Please design a propeller that turns clockwise, seen from above, and lifts. Two go on each quadcopter: 2,000 a year. The motor is matched to 13 inches of diameter and 9 inches of pitch. At 10,000 rpm it gives 1.3 N m, and we want about 50 N of thrust.

It sits on a flat, grooved aluminium face, 21 mm across, on a 5.98 mm pilot. From that face the shaft's M6 thread starts at 9 mm and ends at 23 mm. A flanged nut, 14 mm across and 8 mm high, clamps the hub, and the grooves pass the torque. The next propeller's axis is 420 mm away. Expect grass and stones; it's a wear part, so it has to be cheap.

A cheap wear part with twisted blades, 2,000 times a year, suits injection moulding. Nylon with 30% glass is tough enough for grass strikes and stiffer than plain nylon.

Three blades reach 165 mm radius. Their angle falls from 32 degrees near the hub to 16.5 degrees at 125 mm, where 2π × 125 × tan 16.5° = 233 mm, or 9 inches of pitch. The chord is widest at 40 mm radius, 31 mm, and narrows to 8 mm at the tip. Thickness, measured upright, falls from 4.2 to 1.2 mm; square to the blade it is about 3.7 mm at the hub. The edges are 0.8 mm upright, 0.7 to 0.8 mm square to the blade, so that the melt fills them.

The hub is 22 mm across and 11.5 mm high, so the nut sits fully on the thread. Solid, it would sink and warp. It is cored from below, with six ribs and walls of 2.4 to 2.8 mm, and has 1 degree of draft. Its side narrows upward, but under the blades only the lower half of the mould can form it, and there that taper would catch by up to 9 × tan 1° = 0.16 mm. So under each blade the side narrows downward by 1 degree, to 10.6 mm radius at the underside. The core ends at 8.2 mm radius, which leaves 2.4 mm of wall there. Beside the blades the two tapers meet along lines that lean by 7 degrees or more, so that the mould's halves close without scraping. The 6 mm bore is reamed after moulding, for balance. Thrust is to be tested.

The model, in build123d:

```python
"""Propeller CW."""

import math
from build123d import *

HUB_D, HUB_H, HUB_BORE, HUB_DRAFT, BLADES = 22, 11.5, 6, 1, 3
HUB_POCKET_RS, HUB_RIB, HUB_ROOF = (5.6, 8.2), 2.4, 2.8  # cored from below
HUB_RELIEF = [(-8.2, 0), (9, 0), (7.8, 9.5), (-7.8, 1.3)]  # y, height: the hub's side under a blade, which the mould's lower half forms; its upper edge lies inside the blade, but for about 0.5 mm at each end, a step that faces down and so leaves the lower half freely
BLADE = [(5, 14, 26, 0, 5.2, 4.2), (14, 21.5, 30, 0, 6.1, 4.2), (25, 27.5, 32, 0, 7.8, 3.8), (40, 31, 31.5, 0.8, 8.6, 3.4),
         (55, 30.5, 30, 1, 8.2, 3.1), (75, 27.5, 26, 1.4, 7.3, 2.7), (100, 23, 20.5, 1.4, 6.6, 2.3), (125, 18.3, 16.5, 1.1, 6.3, 1.9),
         (145, 14.2, 14, 0.6, 6.3, 1.6), (158, 11.2, 13, 0, 6.4, 1.4), (165, 8, 12.5, -0.8, 6.3, 1.2)]
BLADE_EDGE, CAMBER = 0.8, 0.04  # blunt edges, so that the nylon fills them
AEROFOIL = [(0, 0), (0.06, 0.5), (0.16, 0.85), (0.32, 1), (0.55, 0.82), (0.78, 0.45), (1, 0)]  # along the chord, share of the thickness
ON_FLOOR = (Align.CENTER, Align.CENTER, Align.MIN)


def polar(radius, angle):
    return radius * math.cos(math.radians(angle)), radius * math.sin(math.radians(angle))


def section(points):
    """A half section (radius, height), to be revolved about z."""
    with BuildSketch(Plane.XZ) as face:
        Polygon(*points, align=None)
    return face.sketch


def blade_point(row, along, hand, lift=0):
    """A point of a blade's mean line, from its leading edge (0) to its trailing edge (1)."""
    radius, chord, angle, lead, height, _ = row
    y, z = polar(chord * (0.5 - along), angle)
    return Vector(radius, hand * (lead + y), height + z + 4 * CAMBER * chord * along * (1 - along) + lift)


def blade_section(row, hand):
    back, face = ([blade_point(row, along, hand, side * (BLADE_EDGE + share * (row[5] - BLADE_EDGE)) / 2) for along, share in AEROFOIL] for side in (1, -1))
    steps = [along for along, _ in AEROFOIL]
    return Face(Wire([Edge.make_spline(back, parameters=steps), Edge.make_line(back[-1], face[-1]), Edge.make_spline(face, parameters=steps), Edge.make_line(face[0], back[0])]))


hand = -1
bore = HUB_BORE

sections = [blade_section(row, hand) for row in BLADE]
slope = math.tan(math.radians(HUB_DRAFT))
inner, outer, depth = *HUB_POCKET_RS, HUB_H - HUB_ROOF
ring = section([(inner, 0), (outer, 0), (outer - depth * slope, depth), (inner + depth * slope, depth)])
with BuildPart() as pockets:
    revolve(ring, Axis.Z)
    with BuildSketch(Plane.YZ):  # ribs
        Trapezoid(HUB_RIB, depth, 90 + HUB_DRAFT, align=(Align.CENTER, Align.MIN))
    rib = extrude(amount=HUB_D / 2, mode=Mode.PRIVATE)
    with PolarLocations(0, 2 * BLADES):
        add(rib, mode=Mode.SUBTRACT)
with BuildPart() as blade:
    loft(sections)
with BuildPart() as relief:  # makes the hub's side narrow downward under a blade
    with BuildSketch(Plane.YZ):
        Polygon(*[(hand * y, z) for y, z in HUB_RELIEF[::hand]], align=None)
    extrude(amount=HUB_D)
    Cone(HUB_D / 2 - 2 * HUB_H * slope, HUB_D / 2 - HUB_H * slope, HUB_H, align=ON_FLOOR, mode=Mode.SUBTRACT)
with BuildPart() as propeller:
    Cone(HUB_D / 2, HUB_D / 2 - HUB_H * slope, HUB_H, align=ON_FLOOR)
    with PolarLocations(0, BLADES):
        add(relief.part, mode=Mode.SUBTRACT)
        add(blade.part)
    add(pockets.part, mode=Mode.SUBTRACT)
    if bore:
        Hole(bore / 2)

result = propeller.part
```
